The drive frame of a tape-guided cart is a folded sheet box, and two cross-walls stiffen it. Both walls also hold the pin on which the frame rolls, and a second pin that locates the wheel axle.

Measured from the roll pin's axis, z up:
- the frame's side walls are at y = ±85.2 inside, its top at z = 15.2, with 5 mm inside bends;
- the frame's lower edge is at z = −79;
- both pins are Ø12 and run fore and aft, the axle's at z = −35.5;
- the walls' mid-planes are 47 mm apart;
- the frame's folded ends stand across both pins' lines, 119 mm beyond the walls, and its underside is open;
- at peak the frame is pressed up with 1,200 N, and a pull of 670 N acts at the floor, 98 mm below the roll pin.

Mass counts. The pins must line up through both walls. 600 a year.

First the load on one wall. Half the upward force is 600 N. The pull's moment, 670 N × 98 mm, adds 66 N·m / 47 mm = 1.4 kN at one wall, so its pin hole bears about 2 kN. On 12 × 4.76 mm that is 35 MPa, and mild steel sheet will do.

The wall is a flat laser blank of 4.76 mm S235, 170.5 mm wide and 94 mm high, which fills the frame's section and is welded to it. Its upper corners are cut off by 6 mm to clear the bends.

Two windows of 54 × 56 mm take out about 0.22 kg. They leave a 32 mm strip in the middle, with both pin holes in it, and 15 mm at each side for the welds. Their corners have a 12 mm radius, so cracks are less likely to start there.

Welding pulls sheet about. Both Ø12 seats are therefore reamed afterwards, in line through the two walls. A blank cut at the finished size would leave the reamer nothing to take off, so the program draws both holes at Ø11 for the laser. They are drilled out to 11.8 mm while the walls are still flat, as the frame's folded ends later leave no room for a drill spindle. Close-fitting mandrels through both walls keep the holes in line during welding. A hand reamer with its shank cut down, 90 mm long in all, then goes in from the open underside and takes each pair of seats to 12 in one pass.

The part in CadQuery (millimetres):

```python
"""Bulkhead as the laser cuts it, drawn lying flat: the roll pin's axis stands on the origin, x runs across the frame and y is the brief's z. The height constants count from the floor."""

import cadquery as cq

T_PLATE, R_PLATE = 4.76, 5
PIN_D = 12
PIN_STOCK = 1  # left in the pin holes' diameter: drilled to 11 while flat, and reamed to PIN_D in line after welding
FRAME_TOP = 118
ROLL_Z = 98
CLEARANCE = 19
FRAME_HALF = 90
FRAME_IN = FRAME_HALF - T_PLATE
WHEEL_D = 125
AXLE_Z = WHEEL_D / 2

top, bottom, corner = FRAME_TOP - T_PLATE - ROLL_Z, CLEARANCE - ROLL_Z, R_PLATE + 1

windows = (
    cq.Workplane("XY", origin=(0, (top + bottom) / 2 - 2, 0))
    .rarray(86, 1, 2, 1)
    .rect(54, 56)
    .extrude(T_PLATE)
    .edges("|Z")
    .fillet(12)
)

bulkhead = (
    cq.Workplane("XY")
    .polyline([(-FRAME_IN, bottom), (FRAME_IN, bottom), (FRAME_IN, top - corner), (FRAME_IN - corner, top), (corner - FRAME_IN, top), (-FRAME_IN, top - corner)])
    .close()
    .pushPoints([(0, 0), (0, AXLE_Z - ROLL_Z)])
    .circle((PIN_D - PIN_STOCK) / 2)
    .extrude(T_PLATE)
    .cut(windows)
)

result = bulkhead
```
